- Ties the upper edge of an upright bulkhead to the outer wall of a rover's hull, beside a motor whose belt tries to tilt the bulkhead.
- Wall (2.5 mm sheet) and bulkhead (3 mm sheet) face each other 68.5 mm apart.
- Each sheet has a 5.5 mm hole on the post's axis. M5 × 10 button-head screws are stocked for both sides.
- Two posts serve each motor, 66 mm either side of its axis and 22.8 mm above it.
- A folded edge of the bulkhead passes 14 mm above the post's axis.
- Load: up to 100 N along the post, either way, with vibration.
- Inside a closed hull. 200 a year.

At 100 N strength hardly matters. What counts is a true length and two sound threads. I saw 14 mm round 6061 bar to 68.5 mm and tap both ends M5; nothing needs turning.

The diameter gives each sheet a broad ring to seat on round its 5.5 mm hole. It leaves 4.5 mm of metal round the thread and stays 7 mm below the folded edge. A 10 mm screw reaches 7.5 mm into the post through the wall and 7 mm through the bulkhead. The threads are 11 mm deep, with 4 mm more for the tap to run out, so no screw bottoms before it clamps.

Both ends are alike, so the post can't be fitted the wrong way round.

The part in build123d (millimetres):

```python
"""Corner post."""

from build123d import *

HALF_WIDTH = 195
HULL_T = 2.5
WALL_OUT = HALF_WIDTH - HULL_T
BULKHEAD_T = 3
BULKHEAD_OUT = 121
BAY_OUT = BULKHEAD_OUT + BULKHEAD_T
BAY_WIDTH = WALL_OUT - BAY_OUT
POST_D = 14
POST_THREAD = 11
UP, DOWN = (Align.CENTER, Align.CENTER, Align.MIN), (Align.CENTER, Align.CENTER, Align.MAX)
CUT = Mode.SUBTRACT


def both_ends(length, x=0):
    return [Pos(x, 0, length), Pos(x, 0) * Rot(180, 0, 0)]


def behind(frames, depth=0):
    """The same spots on the far side of a wall, facing the other way."""
    return [frame * Pos(0, 0, -depth) * Rot(180, 0, 0) for frame in frames]


def holes(places, d, depth):
    """Holes that run from each place against its z."""
    with Locations(*places):
        Cylinder(d / 2, depth, align=DOWN, mode=CUT)


TAP_DRILL = {3: 2.5, 4: 3.3, 5: 4.2, 8: 6.8}
TAP_RUNOUT = 4


def tapped(places, size, depth):
    """Blind tapped holes, drilled a little deeper than their thread."""
    holes(places, TAP_DRILL[size], depth + TAP_RUNOUT)
    holes(places, size, depth)
    with Locations(*behind(places, depth + TAP_RUNOUT)):
        Cone(TAP_DRILL[size] / 2, 0, 0.3 * TAP_DRILL[size], align=UP, mode=CUT)


d = POST_D
length = BAY_WIDTH
thread = POST_THREAD

with BuildPart() as post:
    Cylinder(d / 2, length, align=UP)
    tapped(both_ends(length), 5, thread)

result = post.part
```
